In a 32 A socket, each 6 mm plug pin enters a brass tube whose end is slit into four fingers, and this part must press those fingers on the pin with about 60 N in all, over years of plugging and at up to 50 K above the room. The tube is 8 mm across with a 6.2 mm bore, and has a groove 6.2 mm wide with a floor of 7.6 mm diameter, which starts 2.9 mm behind the tube's mouth; the slits are 0.8 mm wide and a quarter turn apart. The cell around it is over 15 mm across, the part is put on by hand from the mouth before the tube goes into the socket, and with four to an outlet 120,000 are used a year.

Brass fingers slowly lose their spring when they run warm, so the gripping force comes from a separate ring of stainless spring steel 301. It also resists the damp air in a socket.

The band is an open ring of 0.5 mm strip, 7.56 mm inside and 6 mm wide. That leaves 0.1 mm at each side of the groove, which keeps it from creeping along the tube. It is formed tighter than it sits, by 18° of wrap, so it presses inward as soon as it is on.

The ring covers 310°. Its gap of 50° is narrower than one finger, so every finger is pressed however the band turns in its groove. The gap also lets it open a little, but not as far as the 8 mm tube. As formed, the band is only 7.1 mm inside; opened to 8 mm, its surface would be strained by 0.25 mm × (1/3.81 − 1/4.25) = 0.7%, or about 1,300 MPa. Hard 301 yields at about 1,000 MPa, so the band would take a set and lose part of its grip. The fingers must therefore be pinched in at the mouth, by about 0.4 mm each, while the band goes on; the slits leave room for that. Both ends run out straight for 0.6 mm.

At 120,000 a year the bands are blanked and curled from strip in a progressive tool. The inside radius is over seven times the thickness, which hard strip can take without cracking.

The part in build123d (millimetres):

```python
"""Sleeve band, drawn as it sits on the tube. It is formed 18 degrees of wrap tighter, 7.1 mm inside."""

from build123d import *

PHASE_PIN = 6
EARTH_PIN = 8
TUBE_WALL = 1
BAND_W = 6
BAND_SUNK = 0.2
BAND_ARC = 310
BAND_LEG = 0.6
BAND_T = {PHASE_PIN: 0.5, EARTH_PIN: 0.6}  # the earth sleeve has stiffer fingers


def band_radius(pin):
    return pin / 2 + TUBE_WALL - BAND_SUNK - 0.02


pin = PHASE_PIN

with BuildPart() as band:
    with BuildSketch(Plane.XZ), Locations((band_radius(pin), 0)):
        Rectangle(BAND_T[pin], BAND_W, align=Align.MIN)
    revolve(revolution_arc=BAND_ARC)
    extrude(band.faces().sort_by(SortBy.AREA)[:2], amount=BAND_LEG)

result = band.part
```
